Job: step the speed down 4.3:1 inside a compact servo, from a 10-tooth pinion (module 0.3, 20°, shift +0.4) whose axis is 7.97 mm away. The wheel turns at up to 1,050 rpm and carries 1.0 N·m at a stall.

It is fixed on a slim shaft with a 3.22 mm spigot. Above it, the shaft runs in a brass bush 6 mm across with a 3.1 mm bore. The plastic boss round that bush is 9.4 mm across and ends level with it. When the shaft floats up, this wheel is what meets the bush, and its teeth must not rub on the plastic.

From the top of the gear below to the bush there are 3.8 mm, of which 0.3 mm is for end float. A fixed 3 mm pin stands 8.42 mm from the axis. Greased; 20,000 a year.

The ratio calls for 43 teeth. Shifted by −0.4, they reach 13.26 mm across and pass the fixed pin with 8.42 − 6.63 − 1.5 = 0.29 mm to spare.

Of the 3.8 mm in height, 0.3 is float and 0.6 I keep clear above the gear below. The remaining 2.9 mm I split into a 2.6 mm toothed face and a 0.3 mm hub on top. The hub is 5.2 mm across, so it lands on the 6 mm brass bush and holds the teeth off the plastic boss.

At 1.0 N·m the teeth carry 1,000/6.45 = 155 N over that narrow face, which calls for hard flanks: 16MnCr5, turned, reamed, hobbed and case-hardened. The 3.2 mm bore presses on the spigot and is laser-welded at the hub's face before hardening. Both mouths have a 0.2 mm chamfer.

The part in build123d (millimetres):

```python
"""Second wheel, drawn upside down: the hub's face, which is on top in the servo, lies on z = 0."""

import math
from collections import namedtuple
from build123d import *

Gear = namedtuple("Gear", "module teeth shift")
PRESSURE_ANGLE = 20
THINNING = 0.02  # of the module, off each tooth, for backlash
SECOND_WHEEL = Gear(0.3, 43, -0.4)
Wheel = namedtuple("Wheel", "face bore hub")  # hub: the height of its thrust face
SECOND = Wheel(2.6, 3.2, 0.3)
HUB_WALL = 1
EDGE_BREAK = 0.2
UP = (Align.CENTER, Align.CENTER, Align.MIN)


def polar(radius, degrees):
    return radius * math.cos(math.radians(degrees)), radius * math.sin(math.radians(degrees))


def tip_d(gear):
    return gear.module * (gear.teeth + 2 + 2 * gear.shift)


def root_d(gear):
    return gear.module * (gear.teeth - 2.5 + 2 * gear.shift)


def teeth(gear):
    """The section of an involute spur gear, with a tooth on +x."""
    pitch_r, angle = gear.module * gear.teeth / 2, math.radians(PRESSURE_ANGLE)
    base_r, tip_r, root_r = pitch_r * math.cos(angle), tip_d(gear) / 2, root_d(gear) / 2
    thickness = gear.module * (math.pi / 2 + 2 * gear.shift * math.tan(angle) - THINNING)

    def half_angle(r):
        roll = math.acos(min(base_r / r, 1))
        return math.degrees(thickness / (2 * pitch_r) + math.tan(angle) - angle - math.tan(roll) + roll)

    foot_r = root_r + 0.2 * gear.module
    start_r = max(base_r, foot_r)
    radii = [start_r + (tip_r - start_r) * f for f in (0, 0.12, 0.35, 0.65, 1)]
    step = 360 / gear.teeth
    with BuildLine() as tooth:
        for side in (-1, 1):
            Spline(*[polar(r, side * half_angle(r)) for r in radii])
            if start_r > foot_r:
                Line(*[polar(r, side * half_angle(r)) for r in (foot_r, start_r)])
        ThreePointArc(*[polar(tip_r, side * half_angle(tip_r)) for side in (-1, 0, 1)])
        ThreePointArc(polar(foot_r, half_angle(foot_r)), polar(root_r, step / 2), polar(foot_r, step - half_angle(foot_r)))
    return Face(Wire([edge.rotate(Axis.Z, k * step) for k in range(gear.teeth) for edge in tooth.edges()]))


gear = SECOND_WHEEL
sizes = SECOND

height = sizes.hub + sizes.face
with BuildPart() as disc:
    with BuildSketch(Plane.XY.offset(sizes.hub)):
        add(teeth(gear))
    extrude(amount=sizes.face)
    if sizes.hub:
        Cylinder(sizes.bore / 2 + HUB_WALL, sizes.hub, align=UP)
    Cylinder(sizes.bore / 2, height, align=UP, mode=Mode.SUBTRACT)
    chamfer(disc.edges().filter_by(GeomType.CIRCLE).filter_by(lambda e: math.isclose(e.radius, sizes.bore / 2)), EDGE_BREAK)

result = disc.part
```
